- Where a Bowden sheath ends on an exoskeleton arm, this part takes the sheath's push while the rope runs on to a joint pulley.
- Datum: the arm plate's face is z = 0; x runs back along the rope from the part's front face, which lies 41 to 42 mm from the point where the rope meets the pulley.
- Plate: 6 or 7 mm thick, with countersunk M4 holes at x = 5 and x = 19. The M4 × 14 screws come through from behind.
- Rope: 2 mm. The pulley grooves lie at z = 17 on one joint and 18.5 on the other; one part must serve both.
- The sheath ends in a hollow M6 adjuster with a jam nut, set along the rope.
- Worst load: 1400 N from the sheath, toward the pulley.
- Needed: four a year.

The sheath pushes 17 mm above the plate and tries to tip the part forward: 1400 × 0.017 = 24 Nm. The part is therefore an L, with its 24 mm foot running back from the post. The rear screw, 19 mm from the tipping edge, then takes about 1.2 kN.

The post is 10 × 10 mm and 22 mm high, with the M6 thread through it at z = 17. Where it meets the 8 mm foot it bends under 1400 × 9 = 12.6 Nm. With the front screw's hole taken out, that gives about 77 MPa, a third of what 6061-T6 stands. A 2.2 mm fillet eases the inner corner.

One height serves both joints. On the higher pulley the rope runs 1.5 mm off over 42 mm, about 2°.

It is milled from bar. The front M4 thread is blind, under the adjuster's bore, and the rear one goes through the foot.

The part in CadQuery (millimetres):

```python
"""Sheath stop."""

import cadquery as cq

PITCH = {2.5: 0.45, 3: 0.5, 4: 0.7, 5: 0.8, 6: 1, 8: 1.25, 10: 1.5}
STOP_L = 24
STOP_W = 10
STOP_BASE = 8
STOP_POST = 10
STOP_H = 22
STOP_ROPE = 17
STOP_HOLES = (5, 19)
STOP_THREAD = 9


def tapped(body, d, depth, points=((0, 0),)):
    """Blind threads, up from the XY plane, drilled three pitches deeper."""
    return (
        body.copyWorkplane(cq.Workplane("XY"))
        .pushPoints(points)
        .circle(d / 2)
        .cutBlind(depth)
        .pushPoints(points)
        .circle((d - PITCH[d]) / 2)
        .cutBlind(depth + 3 * PITCH[d])
    )


stop = (
    cq.Workplane("XZ")
    .polyline([(0, 0), (STOP_L, 0), (STOP_L, STOP_BASE), (STOP_POST, STOP_BASE), (STOP_POST, STOP_H), (0, STOP_H)])
    .close()
    .extrude(STOP_W / 2, both=True)
    .edges(cq.selectors.NearestToPointSelector((STOP_POST, 0, STOP_BASE)))
    .fillet(2.2)
)
stop = tapped(stop, 4, STOP_THREAD, [(STOP_HOLES[0], 0)])
stop = (
    stop.copyWorkplane(cq.Workplane("XY"))
    .moveTo(STOP_HOLES[1], 0)
    .circle(4 / 2)
    .cutBlind(STOP_BASE)
    .copyWorkplane(cq.Workplane("YZ"))
    .moveTo(0, STOP_ROPE)
    .circle(6 / 2)
    .cutBlind(STOP_POST)
)

result = stop
```
